A 26 kg box is lowered onto busbar trunking between two cheeks. This is the far one, 2,000 a year. Datum: x from the box's middle, y outward from the trunking's rail, depth below the box's floor.

The rail is 3 mm thick, its top at depth 2; guide it with 0.5 mm of play. Plug sleeves hang to depth 96.5 and must not meet the trunking unguided. There is room to depth 172. A leaning box pushes sideways with up to 255 N.

M6 threads for the cheek are in the floor at y 10.5, x -155, 0 and 155. In the same row, at x -118 and 40, hang clamping claws, depth 2 to 14. Their tails, 5 mm wide and at depth 9 to 14, reach 25 mm from the screws toward -x and swing out through the cheek, a spanner turns their screws from outside, and they stop on its inner face at y 20.5.

A latch tongue, depth 8 to 13, pivots at x 157, y 69.5. It reaches from 13 mm inside to 3 mm outside its pivot's x. The cheek stops its 45° swing toward the middle at both ends.

The cheek is guide, seat and stop in one, and folded sheet gives all three without tooling. I use 2 mm galvanised DX51D, laser-cut and bent.

It is 155 mm deep, with a rib 22 mm deep at each end. The ribs' edges guide the rail. Their lower ends are cut back by 8 mm as a lead-in, which ends at depth 125, so the rail is centred 28 mm before the longest sleeve arrives. The ribs and an outward foot of 9 mm also stiffen the plate against a leaning box.

The top flange is 35 mm deep and reaches 12.5 mm over the rail, which the claws pull up against it. Its fixing slots, 8 x 6.2 mm, are narrow across the rail, where the play matters, and long along it.

Each claw has a window of 72 x 19 mm for the spanner, with a smaller one above for the tail. The tongue's slot runs from x 160 to 89.6; its ends are the latch's stops. It is 6.7 mm high for the 5 mm tongue.

CAD program (CadQuery, mm):

```python
"""Far cheek. The ends of its slot stop the latch tongue.
x runs against the brief's; y = 0 on the outer face and grows toward the rail; z = 0 under the foot, 155 below the box's floor"""

from math import cos, radians, tan
import cadquery as cq

PLATE = 2
CLEAR = {3.5: 4, 5: 5.5, 6: 6.6, 8: 9, 10: 11}
LOCATING_SLOT = (8, 6.2)  # for M6, where it places a piece across the slot
FLOOR = 155
FRONT = 2
CHEEK_W, FOOT_W, FOOT_OUT = 336, 286, 9
CHEEK_FLANGE, CHEEK_RIB, CHEEK_LEAD_IN = 35, 22, (8, 30)
TRUNKING_W = 240
TRUNKING_Y = FRONT + CHEEK_RIB + 0.5 + TRUNKING_W / 2
FAR_CHEEK_Y = 2 * TRUNKING_Y - FRONT
CHEEK_ROW, CHEEK_SCREWS_X = 12, (-155, 0, 155)
CLAWS_X = ((-118, 118), (-118, 40))  # of the near cheek; of this one, beside the latch
CLAW_H = 12
CLAW_TAIL_STEP = 7
SPANNER_WINDOW, TAIL_WINDOW = (72, 19), (-4.5, 25.5)  # in the cheeks
LATCH_X, LATCH_Y, LATCH_Z, LATCH_SWING = 157, 334, 142, 45
LATCH_TONGUE_X = (-13, 3)
LATCH_TONGUE_T = 5


def about(size, middle=0):
    return middle - size / 2, middle + size / 2


def block(x, y, z):
    """A box between the two limits on each axis."""
    size = [high - low for low, high in (x, y, z)]
    return cq.Workplane("XY").box(*size, centered=False).translate((x[0], y[0], z[0]))


def bent(outside, inside, edges):
    """Bent sheet: what is left between two blocks, both rounded at the bends."""
    return outside.edges(edges).fillet(2 * PLATE).cut(inside.edges(edges).fillet(PLATE))


def cheek(claws):
    flange_x, foot_x = about(CHEEK_W - 4 * PLATE), about(FOOT_W)
    rib_z = (2 * PLATE, FLOOR - 2 * PLATE)
    top = bent(
        block(flange_x, (0, CHEEK_FLANGE), (FLOOR / 2, FLOOR)),
        block(flange_x, (PLATE, CHEEK_FLANGE), (FLOOR / 2, FLOOR - PLATE)),
        "|X and <Y and >Z",
    )
    foot = bent(
        block(foot_x, (-FOOT_OUT, PLATE), (0, FLOOR / 2)),
        block(foot_x, (-FOOT_OUT, 0), (PLATE, FLOOR / 2)),
        "|X and >Y and <Z",
    )
    ribs = bent(
        block(about(CHEEK_W), (0, CHEEK_RIB), rib_z),
        block(about(CHEEK_W - 2 * PLATE), (PLATE, CHEEK_RIB), rib_z),
        "|Z and <Y",
    )
    lead_in = (
        cq.Workplane("YZ")
        .polyline([(CHEEK_RIB - CHEEK_LEAD_IN[0], 2 * PLATE), (CHEEK_RIB, 2 * PLATE), (CHEEK_RIB, CHEEK_LEAD_IN[1])])
        .close()
        .extrude(CHEEK_W / 2, both=True)
    )
    body = top.union(foot).union(ribs).cut(lead_in)

    flange, under = FLOOR - PLATE, FLOOR - PLATE - CLAW_H
    flange_plane = cq.Workplane("XY", origin=(0, 0, flange))
    slots = flange_plane.pushPoints([(x, CHEEK_ROW) for x in CHEEK_SCREWS_X]).slot2D(*LOCATING_SLOT).extrude(PLATE)
    holes = flange_plane.pushPoints([(x, CHEEK_ROW) for x in claws]).circle(CLEAR[6] / 2).extrude(PLATE)
    body = body.cut(slots).cut(holes)
    for x in claws:  # a window for a spanner and for the claw's tail
        spanner = block(about(SPANNER_WINDOW[0], x), (0, PLATE), (under - SPANNER_WINDOW[1], under))
        tail = block([x + u for u in TAIL_WINDOW], (0, PLATE), (under, flange - CLAW_TAIL_STEP + 0.7))
        body = body.cut(spanner.edges("|Y").fillet(2)).cut(tail.edges("|Y and >Z").fillet(1))
    return body


swing, (leading, trailing) = radians(LATCH_SWING), LATCH_TONGUE_X
swept = round(-leading / cos(swing) + (LATCH_Y - FAR_CHEEK_Y + PLATE) * tan(swing), 1)
latch_slot = block(
    (-LATCH_X - trailing, swept - LATCH_X),
    (0, PLATE),
    (LATCH_Z - 1.2, LATCH_Z + LATCH_TONGUE_T + 0.5),
).edges("|Y").fillet(0.5)

result = cheek([-x for x in CLAWS_X[1]]).cut(latch_slot)
```
